- Joins an arm tube to the side of a robot joint.
- Datum: the joint's side face, z = 0; the tube runs along +z.
- Joint: 116 mm outside; bore 88 mm, 6.5 mm deep; ten M4 threads on a 100 mm circle at 30° steps, none at 0° and 180°. An M3 clocking screw comes in radially at 0°, z = -3.
- Tube: aluminium, 86 mm outside, end at z = 3.5, inside seat 79 mm wide and 20.5 mm deep. It has a 3 mm pin hole at 180°, z = 9.5.
- Four wires, a bundle 4 mm wide, pass through and must be held near the wall.
- Load: 150 N m of bending, either way. The two ends of a tube must be clocked to each other.
- Quantity: 6,000 a year.

With the tube's end at 3.5 mm, the collar is 3.5 mm thick. Outside the tube it leaves a ring from 43 to 58 mm radius, where ten M4 cap screws sit 3.5 mm clear of the tube. Bending loads the worst of them with about 2 × 150 / (10 × 0.05) = 600 N.

A weld would soften the tube and warp it, so I bond a 20 mm long sleeve into its seat, 0.04 mm under on the radius. The bond's highest shear is about 150,000 / (π × 39.5² × 20) = 1.5 MPa. A 2.98 mm hole takes a pressed pin that clocks the end, and an M3 thread in the spigot takes the clocking screw.

All else is round, so it is turned from 6061-T6, with a 70 mm bore for the wires. A 3.2 mm hole in the sleeve, wider behind, takes a snap-in cable tie, and the tube covers it.

The model, in CadQuery:

```python
"""Upper flange."""

import math
import cadquery as cq


class LARGE:
    r = 58  # outside of the housing and of its coupling
    bolt_r, bolts = 50, [a for a in range(30, 360, 30) if a != 180]  # coupling screws
    spigot = 44  # output flange


CLEAR = {2: 2.4, 2.5: 2.9, 3: 3.4, 4: 4.5, 6: 6.6, 8: 8.5}
LEAD = 0.5
BOND = 0.04
DOWEL_UNDER = 0.02  # a pressed dowel's hole is reamed under size
SPIGOT_L = 6
SPIGOT_PLAY = 0.06
PLUG_Z = 3
COVER_T = 1.5
TIE_HOLE = 3.2
TIE_POCKET = 6
TIE_Z = 14
UPPER_BORE = 35
UPPER_SEAT = 39.5
UPPER_FLANGE_T = 3.5
LAP = 20
LOCK_PIN_D, LOCK_PIN_L, LOCK_PIN_Z = 3, 6, 6
LOCK_HOLE = LOCK_PIN_D - DOWEL_UNDER


def polar(r, angle):
    return r * math.cos(math.radians(angle)), r * math.sin(math.radians(angle))


def circle_of(r, angles):
    return [polar(r, a) for a in angles]


def chamfered(points):
    """An outline in which each corner (r, z, c) is broken by c."""
    out = []
    for before, p, after in zip(points[-1:] + points[:-1], points, points[1:] + points[:1]):
        if len(p) == 2:
            out.append(p)
            continue
        for q in (before, after):
            share = p[2] / math.dist(p[:2], q[:2])
            out.append((p[0] + (q[0] - p[0]) * share, p[1] + (q[1] - p[1]) * share))
    return out


def drilled(d, depth, at):
    """A drill along x from a given place."""
    return cq.Workplane("YZ", origin=at).circle(d / 2).extrude(depth)


def tie_seat(bore, z):
    """A wire tie's hole in a flange's sleeve, with a pocket for its barb. The tube covers both."""
    x = bore - 0.1
    hole = drilled(TIE_HOLE, COVER_T, (x, 0, z))
    pocket = drilled(TIE_POCKET, TIE_POCKET - COVER_T, (x + COVER_T, 0, z))
    return hole.union(pocket)


def upper_flange_profile():
    j, t = LARGE, UPPER_FLANGE_T
    return [(UPPER_BORE, -SPIGOT_L, LEAD), (j.spigot - SPIGOT_PLAY, -SPIGOT_L, LEAD), (j.spigot - SPIGOT_PLAY, 0), (j.r, 0, 0.3), (j.r, t, LEAD), (UPPER_SEAT - BOND, t),
            (UPPER_SEAT - BOND, t + LAP, LEAD), (UPPER_BORE, t + LAP, LEAD)]


result = (
    cq.Workplane("XZ")
    .polyline(chamfered(upper_flange_profile())).close()
    .revolve(360, (0, 0), (0, 1))
    .copyWorkplane(cq.Workplane("XY", origin=(0, 0, UPPER_FLANGE_T)))
    .pushPoints(circle_of(LARGE.bolt_r, LARGE.bolts))
    .hole(CLEAR[4])
    .cut(drilled(3, -(LARGE.spigot - UPPER_BORE + 1), (LARGE.spigot, 0, -PLUG_Z)))
    .cut(drilled(LOCK_HOLE, LOCK_PIN_L, (-UPPER_SEAT, 0, UPPER_FLANGE_T + LOCK_PIN_Z)))
    .cut(tie_seat(UPPER_BORE, UPPER_FLANGE_T + TIE_Z))
)
```
